- A brass nut travels along a lead screw above an aluminium tube, 30 mm wide. This part carries the nut and stops it from turning.
- Datum: the tube's top. The nut's flat underside is 2.05 mm above it; the nut is 25 mm wide and 24 mm long.
- An end block, 25 × 12 mm, stands over the tube at each end of the travel, 134.75 mm between centres. Their bases belong 2 mm above the tube.
- Two M3 screws pass up into each block, 8 mm either side of centre.
- Load: 78 N down while the screw turns with 0.28 N m.
- Speed 12 mm/s, dry and dusty, without regular greasing.
- One a year.

Brass sliding on bare aluminium would score it, so a strip of acetal goes between them. The heights leave room for 2 mm sheet with 0.05 mm of play under the nut. The same strip runs on under both end blocks and sets their height, and their screws clamp it. It needs no fixing of its own.

That makes it a plain rectangle, 25 × 146.75 mm, with four 3.4 mm holes, laser cut in one pass.

The nut presses with only 78 / (25 × 24) = 0.13 N/mm². The screw's torque moves that pressure sideways by 0.28 / 78 = 3.6 mm. The nut's edge is 12.5 mm from the centre, so the nut stays flat on the strip and doesn't rock.

CAD program (build123d, mm):

```python
"""Nut slide."""

import math
from collections import namedtuple
from build123d import *

Z = Vector(0, 0, 1)
LEFT = -1
RIGHT = 1
SIDES = (LEFT, RIGHT)
Section = namedtuple("Section", "kind w h wall", defaults=(0, 0))
EDGE = 0.4  # lead-in on turned pieces
CLEARANCE = {3: 3.4, 4: 4.5, 6: 6.6}
RAIL_Z = 378
TUBE = Section("box", 15, 15, 1)  # cross bars, runners and posts
BAR_Y = (-116, 42, 176.5, -23)
SPINE = Section("box", 30, 10, 1)
SPINE_BOLT_X = 8
SPINE_TOP = RAIL_Z + SPINE.h
NUT_SLIDE = 2  # acetal strip on the spine; it bears the nut and keeps it from turning
BLOCK_W = 25
END_BLOCK = Section("rect", BLOCK_W, 12)
NUT_BLOCK = Section("rect", BLOCK_W, 24)
LINK_L = 245
LINK_TOP, LINK_FOOT_Z = (-80, 450), 395
NUT_Y = LINK_TOP[0] + math.sqrt(LINK_L**2 - (LINK_TOP[1] - LINK_FOOT_Z) ** 2)


def upright(origin, z, x=None):
    """The place of a round piece by its axis."""
    return Location(Plane(origin, z_dir=z, x_dir=x))


def mid(span):
    return (span[0] + span[1]) / 2


def extent(span):
    return span[1] - span[0]


END_BLOCK_Y = (BAR_Y[1], NUT_Y + (NUT_BLOCK.h + END_BLOCK.h) / 2)
NUT_SLIDE_AT = Pos(0, mid(END_BLOCK_Y), SPINE_TOP)
Bolt = namedtuple("Bolt", "at way grip size length nut button sleeves", defaults=[False, ()])
Sleeve = namedtuple("Sleeve", "at way size long")


def screw(at, way, grip, length, size=3):
    """A screw into a tapped hole beyond the grip."""
    return Bolt(Vector(at), way, grip, size, length, False)


def sleeved(bolts, tube, under=0, from_tip=False):
    """Adds a crush sleeve: it goes in through one wall of a tube, so far under the head or short of the tip's end of the grip, and bears on the other."""
    long = round(tube.h - tube.wall, 1)
    mouth = lambda b: (b.at + b.way * (b.grip - under), -b.way) if from_tip else (b.at + b.way * under, b.way)
    return [b._replace(sleeves=(*b.sleeves, Sleeve(*mouth(b), b.size, long))) for b in bolts]


END_BLOCK_SCREWS = [screw((s * SPINE_BOLT_X, y, RAIL_Z - TUBE.h), Z, TUBE.h + SPINE.h + NUT_SLIDE, 35) for y in END_BLOCK_Y for s in SIDES]
END_BLOCK_SCREWS = sleeved(sleeved(END_BLOCK_SCREWS, TUBE), SPINE, NUT_SLIDE, from_tip=True)
BASED = (Align.CENTER, Align.CENTER, Align.MIN)


def clear(at, bolts):
    """Clearance holes for the bolts that pass through the piece."""
    for d, grip in sorted({(CLEARANCE[b.size], b.grip) for b in bolts}):
        with Locations([at.inverse() * upright(b.at - b.way * EDGE, b.way) for b in bolts if (CLEARANCE[b.size], b.grip) == (d, grip)]):
            Cylinder(d / 2, grip + 2 * EDGE, align=BASED, mode=Mode.SUBTRACT)


with BuildPart() as strip:
    with BuildSketch():
        Rectangle(BLOCK_W, extent(END_BLOCK_Y) + END_BLOCK.h)
    extrude(amount=NUT_SLIDE)
    clear(NUT_SLIDE_AT, END_BLOCK_SCREWS)

result = strip.part
```
